You're joining a bought double wheel to a gearmotor's shaft; the hub is the wheel's only support. Datum is the wheel's face on the motor side.

Wheel: 100 mm across, two rows of 19.4 mm, bore 27 mm through both, twelve 4.5 mm holes on a 47 mm circle, with M4 nut pockets on the far side.

Motor: its face lies 23.6 mm from the datum. The shaft is 4 mm, 12.5 mm long, with a flat to 3.5 mm that starts 3.5 mm from that face. A boss 7 mm across stands 2.5 mm high. A fixed plate covers the face to 2.28 mm, and two screw heads on it, 5.7 mm across and 17 mm apart, reach 3.9 mm.

Torque is 0.8 N m at most, in both directions. The wheel is pressed sideways with 5.4 N by a ball. The shaft has plain bushes, so it needs a true-running wheel. 60 a year, wiped damp.

True running and a grip on a 4 mm shaft call for metal. Everything that must be concentric is round, so I turn it from 6061-T6.

A 26.8 mm spigot enters the wheel by 25 mm. The first row is 19.4 mm thick, so it reaches 5.6 mm into the second and centres both. It is hollowed to 21 mm to save weight. A 56 mm flange, 2.5 mm thick, bears on the wheel, and three M4 screws pass through it to the nuts on the far side.

Towards the motor, a 25 mm boss runs back 20.7 mm and stops 2.9 mm from the motor's face, 0.6 mm clear of the plate. That gives 9 mm of grip on the shaft. The two fixed screw heads would hit it, so a ring groove 6.4 mm wide and 1.7 mm deep lets them pass with 0.7 mm to spare. A shallow recess leaves 0.9 mm to the motor's boss.

One radial M4 thread, 6.2 mm from the boss's end, takes a screw that presses on the shaft's flat.

The part in CadQuery (millimetres):

```python
"""Wheel hub."""

import cadquery as cq

EDGE = 0.5
CLEAR = {3: 3.4, 4: 4.5, 5: 5.5}  # ISO 273 clearance holes
MOTOR_HOLES = 17
SHAFT_D = 4
WHEEL_PCD = 47
HUB_SCREW_ANGLES = (60, 180, 300)
HUB_FLANGE_D, HUB_FLANGE_T = 56, 2.5
HUB_BOSS_D, HUB_BOSS_END, HUB_BOSS_EDGE = 25, -20.7, 0.2
HUB_SPIGOT_D, HUB_SPIGOT_L, HUB_HOLLOW_D = 26.8, 25, 21  # centres both rows
HUB_RECESS_D, HUB_RECESS_DEEP = 8, 0.5  # clears the motor's boss
HUB_GROOVE_W, HUB_GROOVE_DEEP = 6.4, 1.7  # clears the heads of the gearbox's screws
HUB_LOCK_AT = -14.5
HUB_LOCK_ANGLE = 90

top = cq.Workplane("XY")
bottom = cq.Workplane("YX", origin=(0, 0, HUB_BOSS_END))  # faces down

hub = (
    cq.Workplane("XY")
    .circle(HUB_FLANGE_D / 2)
    .extrude(-HUB_FLANGE_T)
    .edges("%CIRCLE")
    .chamfer(EDGE)
    .copyWorkplane(top)
    .circle(HUB_BOSS_D / 2)
    .extrude(HUB_BOSS_END)
    .faces("<Z")
    .edges()
    .chamfer(HUB_BOSS_EDGE)
    .copyWorkplane(top)
    .circle(HUB_SPIGOT_D / 2)
    .circle(HUB_HOLLOW_D / 2)
    .extrude(HUB_SPIGOT_L)
    .faces(">Z")
    .edges()
    .chamfer(EDGE)
)
hub = (
    hub.copyWorkplane(bottom)
    .circle((MOTOR_HOLES + HUB_GROOVE_W) / 2)
    .circle((MOTOR_HOLES - HUB_GROOVE_W) / 2)
    .cutBlind(-HUB_GROOVE_DEEP)
    .copyWorkplane(bottom)
    .cboreHole(SHAFT_D, HUB_RECESS_D, HUB_RECESS_DEEP)  # for the motor's 4 mm D-shaft
    .copyWorkplane(top)
    .polarArray(WHEEL_PCD / 2, HUB_SCREW_ANGLES[0], 360, len(HUB_SCREW_ANGLES))
    .hole(CLEAR[4])
)
lock = (
    cq.Workplane("YZ", origin=(0, 0, HUB_LOCK_AT))
    .circle(2)
    .extrude(HUB_BOSS_D)
    .rotate((0, 0, 0), (0, 0, 1), HUB_LOCK_ANGLE)
)  # M4

result = hub.cut(lock)
```
